Inside the cabinet of a mobile robot cell, the switchgear needs something to hang on. Datum: the front mounting face, the floor's top surface, and the cart's middle cross member (x = 0).

- The floor is at height 0 and the upper cross members' underside at 510. Both offer M8 threads at x = −195 and 0, 20 mm behind the front face; the lower ones are in the cross members under the floor, whose 5 mm sheet has clearance holes there.
- Three DIN rails, 450 mm long, at heights 87, 247 and 407, each with M5 screws at x = −310, −100 and 110.
- A 2.9 kg transformer has two more M5 screws at x = 80, heights 34 and 140.
- Total load about 7.5 kg, reaching 115 mm forward. The cart gets wheeled about.
- Cables pass to the controller behind at x = −331 to −318, heights 295 to 357.
- The controller's feet begin 44 mm behind the front face.
- The rails are earthed to the cross members through this part.
- 150 a year.

One sheet can span floor to ceiling and bolt at both ends, so I bend a C from 2 mm galvanised steel, 510 mm high and 500 mm wide. Zinc rather than paint keeps the path from rails to cross members conductive, and it needs no later coat.

The two flanges are 36 mm deep. That takes the M8 screws at 20 mm and leaves 8 mm to the controller's feet. They also stiffen the top and bottom edges.

Nobody can hold a nut behind the plate once the controller is in. The eleven M5 points are therefore 6.4 mm holes for pressed-in nuts: nine for the rails and two for the transformer, so its weight doesn't hang on a rail clip. A slot 30 mm wide and 90 mm high at x = −325 lets the cables through, with room for their bends. On a cart that gets wheeled about, a bare cut edge can chafe through a cable, and one of them carries 230 V. I therefore line the slot with about 215 mm of plastic edging for 2 mm sheet, pressed on all round before the cables go in. It is the slotted kind, which follows the 15 mm rounds at the slot's ends. At about 2 mm thick, it leaves the cables a way 26 mm wide and 86 mm high.

The part in build123d (millimetres):

```python
"""Back plate. The front mounting face is y = 0, and y runs backward; the floor's top surface is at z = 183, so heights above the floor are z - 183."""

from build123d import *

CLEAR = {3: 3.4, 4: 4.5, 5: 5.5, 6: 6.6, 8: 9, 10: 11}
CLINCH = {4: (5.4, 7.9), 5: (6.4, 8.7)}  # a self-clinching nut's hole and body
BAND = 76
LOW_BAND = 102
HIGH_BAND = 693
FLOOR_THICK = 5
PANEL_THICK = 2
MEMBER_X = (-195, 0, 195)
MEMBER_TAPS = (-200, -20, 20, 200)
BACK_PLATE, DIN_Z, DIN_SCREWS = (-350, 150), (590, 430, 270), (-310, -100, 110)
DEVICES = {"Breaker": (36, 85, 70, 0, [90]), "Noise filter": (60, 100, 60, 0, [20]), "Contactor": (45, 80, 86, 0, [-60, -110]), "Power supply": (60, 125, 115, 0, [-240]),
           "Safety relay": (23, 100, 115, 1, [60]), "PLC": (150, 90, 83, 1, [-80]), "Network switch": (30, 110, 80, 1, [-240]), "Terminal row": (240, 48, 42, 2, [-100]),
           "Safety terminals": (44, 48, 42, 1, [22]), "Supply terminals": (30, 48, 50, 2, [-265]), "Transformer": (80, 90, 100, 2, [80])}
TRANSFORMER_EAR = 53  # from the rail to each of the two screws that carry its weight
X, Y, Z = Vector(1, 0, 0), Vector(0, 1, 0), Vector(0, 0, 1)
UP = (Align.CENTER, Align.CENTER, Align.MIN)
CUT = Mode.SUBTRACT


def point(way, at, u=0, v=0):
    """The point at that coordinate along the axis of way; u and v are the two other coordinates, in order."""
    return Vector(at, u, v) if way.X else Vector(u, at, v) if way.Y else Vector(u, v, at)


def seat(at, way):
    """A place whose z points along way."""
    return Location(Plane(Vector(at), x_dir=Y if abs(way.X) > 0.99 else X - way * way.X, z_dir=way))


def boss(points, way, d, long, mode=Mode.ADD):
    with Locations(*[seat(p, way) for p in points]):
        Cylinder(d / 2, long, align=UP, mode=mode)


def drill(points, way, d, depth):
    """Holes into a face that looks along way."""
    boss(points, -way, d, depth, CUT)


def across(way, at):
    """The sketch plane square to way, with the coordinates that point() uses."""
    return Plane.YZ.offset(at) if way.X else Plane.XZ.offset(-at) if way.Y else Plane.XY.offset(at)


def prism(sketch, way, start, end, mode=Mode.ADD):
    extrude(across(way, start) * sketch, amount=abs(end - start), dir=point(way, 1 if end > start else -1), mode=mode)


def outline(*corners):
    """A polygon; a corner with a third number is rounded to that radius."""
    area = sum(a[0] * b[1] - a[1] * b[0] for a, b in zip(corners, corners[1:] + corners[:1]))
    with BuildSketch() as s:
        Polygon(*[c[:2] for c in (corners if area > 0 else corners[::-1])], align=None)
        for c in corners:
            if len(c) > 2:
                fillet(s.vertices().sort_by_distance((*c[:2], 0))[0], c[2])
    return s.sketch


def slots(spots, travel, d, angle=0):
    with BuildSketch() as s:
        with Locations(*spots):
            SlotCenterToCenter(travel, d, rotation=angle)
    return s.sketch


def bent(corners, t, r=None):
    """The section of a bent sheet: one face runs through the corners, and the metal lies to its left."""
    r, ps = r or t, [Vector(*c) for c in corners]
    runs = [(b - a).normalized() for a, b in zip(ps, ps[1:])]
    lefts = [Z.cross(d) for d in runs]
    near, far = [(ps[0].X, ps[0].Y)], [tuple(ps[0] + lefts[0] * t)[:2]]
    for p, a, b, turn in zip(ps[1:], lefts, lefts[1:], (u.cross(v).Z for u, v in zip(runs, runs[1:]))):
        near.append((p.X, p.Y, r + t if turn > 0 else r))
        far.append((*tuple(p + (a + b) * (t / (1 + a.dot(b))))[:2], r if turn > 0 else r + t))
    return outline(*near, (ps[-1].X, ps[-1].Y), tuple(ps[-1] + lefts[-1] * t)[:2], *far[::-1])


FLOOR_Z = LOW_BAND + BAND
PAN_TOP = FLOOR_Z + FLOOR_THICK
PLATE_SCREWS, LINTEL_SCREWS = [[(x, y) for x in MEMBER_X[:2]] for y in (MEMBER_TAPS[2], MEMBER_TAPS[0])]


def level(spots, z):
    return [(x, y, z) for x, y in spots]


def upright(spots, y):
    return [(x, y, z) for x, z in spots]


PLATE_NUTS = [(x, z) for x in DIN_SCREWS for z in DIN_Z]
EAR_NUTS = [(DEVICES["Transformer"][4][0], DIN_Z[2] + side * TRANSFORMER_EAR) for side in (-1, 1)]

with BuildPart() as p:
    prism(bent([(36, HIGH_BAND), (0, HIGH_BAND), (0, PAN_TOP), (36, PAN_TOP)], PANEL_THICK), X, *BACK_PLATE)
    drill(level(PLATE_SCREWS, HIGH_BAND), Z, CLEAR[8], HIGH_BAND)
    drill(upright(PLATE_NUTS + EAR_NUTS, 0), -Y, CLINCH[5][0], PANEL_THICK)
    prism(slots([(-325, 510)], 60, 30, 90), Y, 0, PANEL_THICK, CUT)  # cable way; slotted plastic edging is pressed on all round it

result = p.part
```
